A drone's control antenna is a whip, 10 mm thick and 141 mm long, that hangs upright under the body. This piece carries it.

- The body plate's underside is 217 mm above the ground. The whip's tip must stay at least 30 mm up.
- The plate has two M3 holes, 3 mm to the left of the whip's axis and 14 mm ahead of and behind it. Bolts come from above.
- The whip's threaded end, 6.35 mm across and 9 mm long, points up and takes a nut 8 mm across flats and 2.4 mm thick. The nut cannot be reached with a spanner once the holder is fitted. Just below the thread the whip has a collar, 10.6 mm across and 6 mm high.
- Its thin cable goes up through a grommet in the plate, on the whip's axis. The grommet's lip is 10.4 mm across.
- The whip weighs 18 g; a hard landing makes that 3 N.
- Rain and vibration. One per aircraft, 4,000 a year.

The nut decides this shape. Since no spanner reaches it, two ribs inside the floor hold it by its flats, and the whip is screwed in from below. They stand 3 mm high for a 2.4 mm nut. This is done on the bench, before the holder is bolted up: the ribs do not keep the nut down, so a thin rod from above must do that until the thread catches, and the whip's ten or so turns would twist a cable that is already led away.

The holder is a hollow box, 21 x 17 mm and 30 mm deep, open at the top. The thread takes 9 mm of that depth and leaves the cable about 20 mm to run up to the grommet. The whip's tip ends 46 mm above the ground.

At 3 N the load is small, so 1.8 mm walls and a 2 mm floor are ample. Two ears, 2.5 mm thick, reach out to the M3 bolts. A short tongue under the floor guards the whip's root on one side. The collar has to turn past it, and at 5.3 mm from the whip's axis the tongue's inner face would touch. It stands at 5.7 mm, for a gap of 0.4 mm.

Rain comes down through the grommet, and in a closed box it would stand round the nut and the cable's joint. So the floor has a 4 mm drain hole, 8.5 mm to the left of the whip's axis and 3.8 mm ahead of it, clear of the nut, the collar and the tongue. To the right of the nut, the ribs and the nut itself still dam up about a drop, 0.06 ml, no deeper than the nut is thick. The cable's joint stands above it.

I mould it from glass-filled nylon, which does not shield the antenna. Every hole and rib lies along the whip's axis, so a plain two-plate mould makes it without slides.

The part in build123d (millimetres):

```python
"""Whip holder. Hangs under the body plate, whose underside is z = 0, 217 above the ground. The whip's axis is z; x points to the aircraft's left, y to its rear."""

import math
from build123d import *

DRAFT = 1
WALL = 2
M3_CLEAR = 3.2
WHIP_AT = (-73, -170)
SMA_D = 6.35
HOLDER, HOLDER_OFF, HOLDER_EAR, HOLDER_EAR_T, SMA_NUT = (21, 17, 30), 3, 14, 2.5, (8, 2.4)


def level(z):
    return Plane.XY.offset(z)


def drafted(sketch, start, end, draft=DRAFT):
    """The sketch carried from one height to another, narrowing on the way."""
    with BuildPart() as prism:
        with BuildSketch(level(start)):
            add(sketch)
        if draft:
            with BuildSketch(level(end)):
                add(sketch)
                offset(amount=-abs(end - start) * math.tan(math.radians(draft)))
            loft(ruled=True)
        else:
            extrude(amount=end - start)
    return prism.part


def oblong(w, h, r, at=(0, 0)):
    with BuildSketch() as outline:
        with Locations(at):
            RectangleRounded(w, h, r)
    return outline.sketch


def bosses(places, d, start, end, draft=DRAFT):
    """Round bosses or cored holes, d across at their start."""
    with BuildPart() as cones:
        for x, y in places:
            with BuildSketch(Plane((x, y, 0), (1, 0, 0), (0, -1, 0))):
                tip = d / 2 - abs(end - start) * math.tan(math.radians(draft))
                with BuildLine():
                    Polyline((0, start), (d / 2, start), (tip, end), (0, end), close=True)
                make_face()
            revolve(axis=Axis((x, y, 0), (0, 0, 1)))
    return cones.part


def holes(places, d, start, end):
    return bosses(places, d, start, end, 0)


def within(origin, points):
    return [(x - origin[0], y - origin[1]) for x, y in points]


HOLDER_BOLTS = [(WHIP_AT[0] + HOLDER_OFF, WHIP_AT[1] + side * HOLDER_EAR) for side in (-1, 1)]

w, h, deep = HOLDER
ears = within(WHIP_AT, HOLDER_BOLTS)
with BuildPart() as holder:
    with BuildSketch():
        with Locations((HOLDER_OFF, 0)):
            SlotCenterToCenter(2 * HOLDER_EAR, 10, rotation=90)
    extrude(amount=-HOLDER_EAR_T)
    add(drafted(oblong(w, h, 3, (HOLDER_OFF, 0)), 0, -deep))
    add(drafted(oblong(7, 2.6, 1, (HOLDER_OFF + 6.2, 0)), -deep, -deep - 6))  # guard for the whip's root, clear of its collar
    add(drafted(oblong(w - 3.6, h - 3.6, 1.4, (HOLDER_OFF, 0)), 0, WALL - deep), mode=Mode.SUBTRACT)
    for side in (-1, 1):  # ribs hold the nut by its flats while the whip is screwed in
        add(drafted(oblong(5, 3, 0.4, (0, side * (SMA_NUT[0] / 2 + 1.6))), WALL - deep, WALL - deep + SMA_NUT[1] + 0.6, 2 * DRAFT))
    add(holes([(0, 0)], SMA_D + 0.15, 0, -deep), mode=Mode.SUBTRACT)
    add(holes(ears, M3_CLEAR, 0, -HOLDER_EAR_T), mode=Mode.SUBTRACT)
    add(holes([(8.5, -3.8)], 4, 0, -deep), mode=Mode.SUBTRACT)  # drain

result = holder.part
```
